Two legs stand before and behind the wafer pod that our ceiling vehicle carries. Drives and wiring sit on their outer faces, and each leg has four large windows. We want a lining on the pod's side, so that nothing falls through and the pod can't catch an edge.

Coordinates: y across from the vehicle's middle, z up from the leg's feet.

- Windows: y −168 to −15 and 45 to 210; z 80 to 337 and 367 to 597.
- Tie bars meet the leg beyond y −192 and 214. A kingpin flange hangs down to z 628.
- A catch flap swings through the leg's foot: y −68 to 106, up to z 24 with its screw heads. Its rubber pad passes at y 10 to 32, up to z 51.
- Front leg only: cables with a 31 × 16 mm plug pass at y −52, z 570; their M4 clip post stands at y 33, z 556.

The pod passes 18 mm from the leg. Class 5 air; 600 a year.

This is a screen and carries no load, so it is 1 mm 5052 sheet, cut flat by laser. Each further millimetre would add 0.403 × 0.610 × 0.001 × 2,680 = 0.66 kg and take room from the pod.

It measures 403 × 610 mm. That covers all four windows and ends 1 to 2 mm short of the tie bars and 6 mm under the kingpin's flange.

Six 4.5 mm holes lie on the leg's solid frame, at z 60, 352 and 610, above, below and between the windows.

The lower edge is notched in two steps. The wide one, y −72 to 118, rises to z 26 and clears the flap with its screw heads by 2 mm. The narrow one, y 4 to 42, rises to z 55 for the pad. One notch of the full height would open the leg's foot for no use.

A 56 × 26 mm slot lets the cable's plug through with a grommet round the edge. As drawn, that grommet leaves 54 × 24 mm open round a cable bundle of 13 mm, and a loose screw could get past the cables to the pod's side. We ask its designer for a slit TPE plug in its place, grooved for the 1 mm sheet, that fills the 56 × 26 mm slot and closes round the 13 mm bundle; it is pressed in once the cable's plug is through. Only the front leg uses the slot and the seventh hole, for the clip post. On the rear leg the slot would stay open over a window, and a loose screw could get through its 56 × 26 mm to the pod's side. So the rear leg's sheet is cut without the slot; its seventh hole lies on the solid frame and stays. The program draws the front sheet, and with `FRONT = False` the rear one.

The model, in FreeCAD:

```python
"""Leg liner."""

import FreeCAD as App
import Part
from FreeCAD import Vector


def grid(xs, ys):
    return [(x, y) for x in xs for y in ys]


def both(half, middle=0):
    return (middle - half, middle + half)


CLEAR = {2.5: 2.9, 3: 3.4, 4: 4.5, 5: 5.5, 6: 6.6}
P_CLIP = {d: (d / 2 + 7, d / 2 + 2) for d in (3, 5, 6, 8, 13)}
DECK_Z = 638
DECK_FAR = 228
LEG_NEAR = -206
TIE_W = 14
LINER_T, LINER_SCREWS = 1, grid((-180, 206), (60, 352, 610))
DROP_Y = -50
DROP_Z = 28
SWAY_PAD_H = 30
DROP_NOTCHES = [((DROP_Y - 22, DROP_Y + 168), DROP_Z - 2), ((4, 42), DROP_Z + SWAY_PAD_H - 3)]  # y, top: for the arm, for its pad
HOIST_POST = (33, 556)
LINER_PORT, LINER_SLOT = (-52, HOIST_POST[1] + P_CLIP[13][0]), (56, 26)  # the hoist's cables pass the front leg here
FRONT = True  # False draws the rear leg's sheet, which has no slot
RIGHT = Vector(1, 0, 0)


def rectangle(ys, zs, radius, span):
    """A plate over a span of x, with its corners rounded."""
    box = Part.makeBox(span[1] - span[0], ys[1] - ys[0], zs[1] - zs[0], Vector(span[0], ys[0], zs[0]))
    corners = [e for e in box.Edges if e.BoundBox.YLength < 0.01 and e.BoundBox.ZLength < 0.01]
    return box.makeFillet(radius, corners)


def rod(diameter, span, at):
    y, z = at
    return Part.makeCylinder(diameter / 2, span[1] - span[0], Vector(span[0], y, z), RIGHT)


def slot(length, width, span, at):
    """A slot along y, with round ends."""
    x = span[0]
    y, z = at
    r = width / 2
    near, far = both(length / 2 - r, y)
    edges = [
        Part.LineSegment(Vector(x, near, z - r), Vector(x, far, z - r)),
        Part.Arc(Vector(x, far, z - r), Vector(x, far + r, z), Vector(x, far, z + r)),
        Part.LineSegment(Vector(x, far, z + r), Vector(x, near, z + r)),
        Part.Arc(Vector(x, near, z + r), Vector(x, near - r, z), Vector(x, near, z - r)),
    ]
    wire = Part.Wire([e.toShape() for e in edges])
    return Part.Face(wire).extrude(RIGHT * (span[1] - span[0]))


through = both(LINER_T / 2)
part = rectangle((LEG_NEAR + TIE_W + 2, DECK_FAR - TIE_W - 1), (12, DECK_Z - 16), 12, through)
for ys, top in DROP_NOTCHES:
    part = part.cut(rectangle(ys, both(top), 5, through))
for at in [*LINER_SCREWS, HOIST_POST]:
    part = part.cut(rod(CLEAR[4], through, at))
if FRONT:
    part = part.cut(slot(*LINER_SLOT, through, LINER_PORT))

result = part.removeSplitter()
Part.show(result)
```
